Close the underside of a drone's body against rain and grit. Datum: the underside of the aluminium base plate, at the body's centre; x across, y rearward.

- The shell's rim is 17 mm up: 208 mm wide, reaching 177 mm forward and 166 mm back, with a 1.8 mm wall. Moulding stubs, 6 mm long, may stand up to 0.5 mm below it at y = 0 on both flanks, where the wall is 0.8 mm thicker inside over a length of 6.4 mm.
- M3 threads in the plate: (±76, ±56), (0, ±131).
- Landing-gear blocks, 28 × 34 mm, pass through at (±61, ±104) and bear on the plate.
- Payload standoffs, 7.1 mm, at (±50, ±50), end 2 mm down, where a payload plate, 116 mm square, seats. Screw tips may touch at (±39, ±8).
- Hanger pins, 4 mm, at (±27, −40), (±33, 40), with 7 mm heads; they are screwed in from below once the cover is on. Connector, 14 mm, at the centre.

No structural load. 120 a year.

With gear and payload bearing on the base plate, this is only a cover. PA12 printed from powder makes the double-curved skin without a mould, which 120 a year would hardly repay.

The floor is 2 mm, exactly the space above the payload plate. It is relieved in panels between the fixings to save weight, by 0.9 mm in the two end panels and 0.4 mm in the six middle ones. Shallow pockets clear the four screw tips.

At 2 mm throughout, the floor would leave nothing for printing error. That is about ±0.3 mm, so a thick floor could hold the payload plate 0.3 mm off its standoffs and take its load. The underside is therefore recessed by 0.5 mm over the middle 120 mm square, which leaves at least 0.2 mm above the plate. The middle panels are shallower for the same reason, and keep 1.1 mm above that square. The two at the sides run 22 mm past it and keep 1.6 mm there: cut 0.9 mm deep up to the recess's edge, they would have only 0.6 mm left at the step.

A lip 4 mm high and 1.8 mm thick enters the shell with 0.5 mm of gap, so the joint overlaps and printing error does not jam it. Two pockets on the flanks, 7.4 mm long and 0.6 mm below the rim, take the moulding stubs, and cut 0.7 mm into the lip to clear the thicker wall there; 0.8 mm of skin hides them.

The gear openings have 0.4 mm of room all round, and so do the standoffs and hangers. The six screw holes are 4 mm. Over the 262 mm between the end screws a printing error of 0.3 % is 0.8 mm, and 3.4 mm holes would allow only 0.4 mm; 4 mm allows 1 mm and still leaves the 5.7 mm screw heads a rim to bear on. The screws are tightened after the gear blocks and hangers are in, because these holes alone would let the cover sit 0.5 mm off centre, more than the room round those. Two 3 mm holes near nose and tail drain the end panels, but not the rest. Water that runs down inside the skin gathers round the base plate, which ends at y = ±139, and would stand up to 3 mm deep, the plate's thickness, before it spilled over to them. So there are 3 mm holes outside the plate too, at (0, −150) and (0, 146), and in the middle panels at (±70, 0), (0, ±40) and (±19, 10).

CAD program (CadQuery, mm):

```python
"""Belly pan. The underside of the base plate, the brief's datum, is at z = 365 here; x and y are the brief's."""

import math
import cadquery as cq

ARM_Z = 439
BELLY_Z, SEAM_Z = 363, 382
BODY_ROWS = [
    (BELLY_Z, 95, 145, 152, 4.4, 64, 30, 22, 13),
    (368, 101, 152, 160, 4.6, 66, 31, 21, 13),
    (SEAM_Z, 104, 156, 166, 4.7, 68, 32, 21, 13),
    (410, 105, 157, 169, 4.7, 65, 31, 22, 15),
    (ARM_Z, 106.5, 158.5, 171.5, 4.7, 65, 26, 23, 18),
    (470, 104.5, 151, 169, 4.5, 68, 14, 21, 18),
    (492, 102, 145, 165, 4.2, 73, 5, 15, 14),
    (503, 100, 142, 162, 4.0, 75, 30, 10, 8),
    (514, 95, 138, 156, 3.8, 74, 58, 4, 1),
    (524, 80, 129, 138, 3.4, 62, 49, 0, 0),
    (532, 58, 102, 108, 2.9, 45, 35, 0, 0),
    (537, 26, 50, 52, 2.4, 20, 15, 0, 0),
]
BODY_WALL = 1.8
PAN_FLOOR = 2
LIP_H = 4
SHELL_GAP = 0.5
GATE_POCKET = (7.4, 0.6)
PAN_LAND = 0.8
PAN_POCKET_W = 2.2
PAN_RECESS = 0.9  # the floor is thinner under the base plate's windows
PLATE_ROOM = (120, 0.5)  # width and depth of the recess that keeps a thick print off the payload plate; the panels that reach over it are shallower by its depth
PAN_ROOM = [(0, 2.5), (2, 2.4), (5, 2.2), (10, 1.9), (15, BODY_WALL)]  # height over the floor, level distance from the skin: it grows where the wall leans
PAN_SCREWS = [(x, y) for x in (-76, 76) for y in (-56, 56)] + [(0, -131), (0, 131)]
PAN_HOLE = 4  # the M3 screws have 1 of room, for printing error between the end ones
DRAINS = [(0, y) for y in (-150, -122, -40, 40, 122, 146)] + [(s * x, y) for x, y in ((70, 0), (19, 10)) for s in (-1, 1)]  # two outside the base plate, and one in each panel
BASE_Z = BELLY_Z + PAN_FLOOR
BASE_WINDOWS = [(s * x, s * y, w, h) for x, y, w, h in ((0, 94, 88, 64), (59, 0, 46, 72), (0, 38, 44, 40), (21, 0, 18, 24)) for s in (-1, 1)]
ARCH_Y = 104
CLAMP_X = 61
CLAMP_W = 34
CLAMP_R = 2
SADDLE_L = 28
PAYLOAD_PLUG = 14
HANGERS = [(s * x, y) for x, y in ((27, -40), (33, 40)) for s in (-1, 1)]
HANGER = (4, 10, 7, 3)
STANDOFF_D = 7.1  # self-clinching standoffs M4 in the base plate
MOUNT_PITCH = 100
FOOT_SCREWS = [(39, -8), (39, 8)]


def polar(r, angle):
    return r * math.cos(math.radians(angle)), r * math.sin(math.radians(angle))


def fair(rows, count):
    """Rows at even steps, on curves through the given rows that never overshoot them."""
    steps = [math.hypot(b[0] - a[0], max(abs(v - u) for u, v in zip(a[1:4], b[1:4]))) for a, b in zip(rows, rows[1:])]
    rates = [[(v - u) / h for u, v in zip(a, b)] for a, b, h in zip(rows, rows[1:], steps)]
    slopes = [rates[0], *([2 * p * q / (p + q) if p * q > 0 else 0 for p, q in zip(a, b)] for a, b in zip(rates, rates[1:])), rates[-1]]
    out = []
    for i in range(count):
        s, k = i * sum(steps) / (count - 1), 0
        while k < len(steps) - 1 and s > steps[k]:
            s, k = s - steps[k], k + 1
        t, h = s / steps[k], steps[k]
        out.append([(1 + 2 * t) * (1 - t) ** 2 * a + t * (1 - t) ** 2 * h * p + t * t * (3 - 2 * t) * b + t * t * (t - 1) * h * q
                    for a, b, p, q in zip(rows[k], rows[k + 1], slopes[k], slopes[k + 1])])
    return out


def curve(points):
    return cq.Edge.makeSpline([cq.Vector(*p) for p in points], parameters=list(range(len(points))))


def oval_point(w, front, rear, n, angle):
    """On a full oval, angle 0 at the front (-y) and 90 at +x."""
    c, s = polar(1, angle)
    length = front if c > 0 else rear
    k = (abs(s) ** n + abs(c) ** n) ** (-1 / n)
    return w * s * k, -length * c * k


def body_section(z, w, front, rear, n, cheek, ridge, ahead, edge):
    """One level of the body: the nose's ridge, two cheeks, and the flanks with the tail."""
    base = lambda x: -front * (1 - abs(x / w) ** n) ** (1 / n)
    crest = [(x := ridge * k / 2, base(x) - ahead + (ahead - edge) * (k / 2) ** 2, z) for k in range(-2, 3)]
    side = [(x := ridge + (cheek - ridge) * k / 4, base(x) - edge * (1 - k / 4), z) for k in range(5)]
    start = math.degrees(math.atan2(cheek / w, -base(cheek) / front))
    flank = [(*oval_point(w, front, rear, n, start + (360 - 2 * start) * k / 32), z) for k in range(33)]
    return cq.Wire.assembleEdges([curve(crest), curve(side), curve(flank), curve([(-x, y, z) for x, y, z in reversed(side)])])


def body_row(z):
    rows = fair(BODY_ROWS, 400)
    a, b = next((a, b) for a, b in zip(rows, rows[1:]) if b[0] >= z)
    return [u + (v - u) * (z - a[0]) / (b[0] - a[0]) for u, v in zip(a, b)]


def body_level(z, inset):
    """The body's outline at one height, drawn in by inset."""
    z, w, front, rear, *rest = body_row(z)
    return body_section(z, w - inset, front - inset, rear - inset, *rest)


def body_skin():
    return cq.Solid.makeLoft([body_section(*row) for row in fair(BODY_ROWS, 36)])


def saddle_places():
    return [(x, y) for x in (-CLAMP_X, CLAMP_X) for y in (-ARCH_Y, ARCH_Y)]


def mount_holes():
    return [(x * MOUNT_PITCH / 2, y * MOUNT_PITCH / 2) for x in (-1, 1) for y in (-1, 1)]


def pegs(points, radius, z, height):
    """Upright cylinders that start at one level."""
    return cq.Workplane("XY", origin=(0, 0, z)).pushPoints(points).circle(radius).extrude(height)


# the skin below the seam, with the lip
above = cq.Workplane("XY", origin=(0, 0, SEAM_Z)).rect(300, 450).extrude(200)
lip = cq.Solid.extrudeLinear(body_level(SEAM_Z, BODY_WALL + SHELL_GAP), [], cq.Vector(0, 0, LIP_H))
pan = cq.Workplane(obj=body_skin()).cut(above).union(cq.Workplane(obj=lip))

# the room inside
room = cq.Solid.makeLoft([body_level(BASE_Z + high, inset) for high, inset in PAN_ROOM])
mouth = cq.Solid.extrudeLinear(body_level(SEAM_Z, 2 * BODY_WALL + SHELL_GAP), [], cq.Vector(0, 0, 12))
pan = pan.cut(cq.Workplane(obj=room)).cut(cq.Workplane(obj=mouth).translate((0, 0, -3)))

# the gate pockets
pocket_x = body_row(SEAM_Z)[1] - PAN_LAND - PAN_POCKET_W / 2
pan = pan.cut(
    cq.Workplane("XY", origin=(0, 0, SEAM_Z - GATE_POCKET[1]))
    .pushPoints([(-pocket_x, 0), (pocket_x, 0)])
    .rect(PAN_POCKET_W, GATE_POCKET[0])
    .extrude(LIP_H + GATE_POCKET[1])
)

# openings through the floor
for points, radius in (
    (PAN_SCREWS, PAN_HOLE / 2),
    (mount_holes(), STANDOFF_D / 2 + 0.4),
    (HANGERS, HANGER[0] / 2 + 0.4),
    (DRAINS, 1.5),
    ([(0, 0)], PAYLOAD_PLUG / 2 + 1),
):
    pan = pan.cut(pegs(points, radius, BELLY_Z, PAN_FLOOR))
pan = pan.cut(
    cq.Workplane("XY", origin=(0, 0, BELLY_Z))
    .pushPoints(saddle_places())
    .rect(SADDLE_L + 0.8, CLAMP_W + 0.8)
    .extrude(PAN_FLOOR)
    .edges("|Z")
    .fillet(CLAMP_R + 0.4)
)

# panels under the base plate's windows, with full thickness left around the screw tips
tips = [(s * x, y) for x, y in FOOT_SCREWS for s in (-1, 1)]
bosses = pegs(tips, 4, BELLY_Z, PAN_FLOOR)
for x, y, w, h in BASE_WINDOWS:
    middle = abs(y) - h / 2 < PLATE_ROOM[0] / 2
    window = (
        cq.Workplane("XY", origin=(x, y, BASE_Z))
        .rect(w, h)
        .extrude(PLATE_ROOM[1] * middle - PAN_RECESS)
        .edges("|Z")
        .fillet(8)
    )
    pan = pan.cut(window.cut(bosses))

pan = pan.cut(cq.Workplane("XY", origin=(0, 0, BELLY_Z)).box(PLATE_ROOM[0], PLATE_ROOM[0], 2 * PLATE_ROOM[1]))
pan = pan.cut(pegs(tips, 2.5, BELLY_Z, 0.8))  # room for screw tips

result = pan
```
